Wound springs would drive a small gearbox backward whenever its motor is off. A catch on the last wheel's ratchet has to prevent that. Datum: axis of the post that the catch turns on; mm.
- Post: 3.0 across and 2.9 high, on a flat boss.
- Ratchet: centre at (−12.2, −9.3), 18 across, 16 teeth 0.9 deep with radial faces. It runs freely anticlockwise and must be held clockwise.
- Room: 3.4 between the boss and a wheel that turns above it. The case has a flat wall at y 4.0, parallel to x, which the catch may lean on.
- Load: up to 0.35 N m on the ratchet, where a clutch slips.
- It must drop into every tooth whichever way up the product is held, and drag little, as the motor is weak.
- Greased, indoors. Quantity: 30,000 a year, and assembly should be a single drop onto the post.

A separate spring would be one more thing to fit, so the catch brings its own: a leaf that leans on the case wall. Acetal suits both, as it is springy and slides well, and it's moulded in one flat piece 2.4 mm thick, which leaves 1 mm under the wheel.

The tip lies 10.2 mm from the post. The ratchet pushes it with 350 / 8.5 = 41 N, along a line that passes the post on the side that pulls the tip deeper in, so load can't throw it out. The tooth face bears about 20 MPa.

The leaf is 0.8 mm thick and 17 mm long, about 0.2 N/mm at its end. Set 0.3 mm into the wall, it presses with 0.06 N, far more than the pawl's own weight. When a tooth lifts the tip by 0.9 mm, the leaf's end bends about 1.5 mm further. That is still under 0.4 N and 1% strain. The 3.2 mm bore turns freely on the post.

The model, in FreeCAD:

```python
"""Pawl. Drawn about its post. A moulded leaf presses it on the ratchet, whichever way up the base is held."""

import math
import FreeCAD as App
import Part
from FreeCAD import Vector

DRAFT = 0.5
SLOPE = math.tan(math.radians(DRAFT))
WALL = 1.8
BASE_H = 34
PAD_T = 1
FLOOR_Z, LID_Z = PAD_T + WALL, BASE_H - WALL  # the room inside lies between these
BOX_H = LID_Z - FLOOR_Z
BOX_WALL = 1.2
BOX_RIM = 10
RATCHET_D = 18
RATCHET_DEPTH = 0.9
RATCHET_Z = -15
PAWL_AT, PAWL_POST_D, PAWL_B, PAWL_TIP = (12.2, 9.3), 3, 2.4, 75  # the tip's angle on the ratchet
PAWL_HUB_D, LEAF_L, LEAF_T, LEAF_PRELOAD = 5.2, 17, 0.8, 0.3  # its leaf spring bears on the case


def polar(r, angle):
    return r * math.cos(math.radians(angle)), r * math.sin(math.radians(angle))


def prism(points, height):
    wire = Part.makePolygon([Vector(px, py, 0) for px, py in points + points[:1]])
    return Part.Face(wire).extrude(Vector(0, 0, height))


LEAF_TOP = BOX_H / 2 - BOX_WALL - SLOPE * (BOX_RIM - RATCHET_Z) - PAWL_AT[1] + LEAF_PRELOAD

x, y = polar(RATCHET_D / 2 - RATCHET_DEPTH + 0.05, PAWL_TIP)
x, y, hub = x - PAWL_AT[0], y - PAWL_AT[1], PAWL_HUB_D / 2

pawl = Part.makeCylinder(hub, PAWL_B)
arm = prism([(x, y), (x + 3, y + 0.2), (0, -1.4), (0, 0.8), (x + 0.4, y + 1.5)], PAWL_B)
leaf = prism([(0, hub - LEAF_T), (0, hub), (-LEAF_L, LEAF_TOP), (-LEAF_L, LEAF_TOP - LEAF_T)], PAWL_B)
pawl = pawl.multiFuse([arm, leaf])
pawl = pawl.cut(Part.makeCylinder(PAWL_POST_D / 2 + 0.1, PAWL_B + 2, Vector(0, 0, -1)))

result = pawl.removeSplitter()
Part.show(result)
```
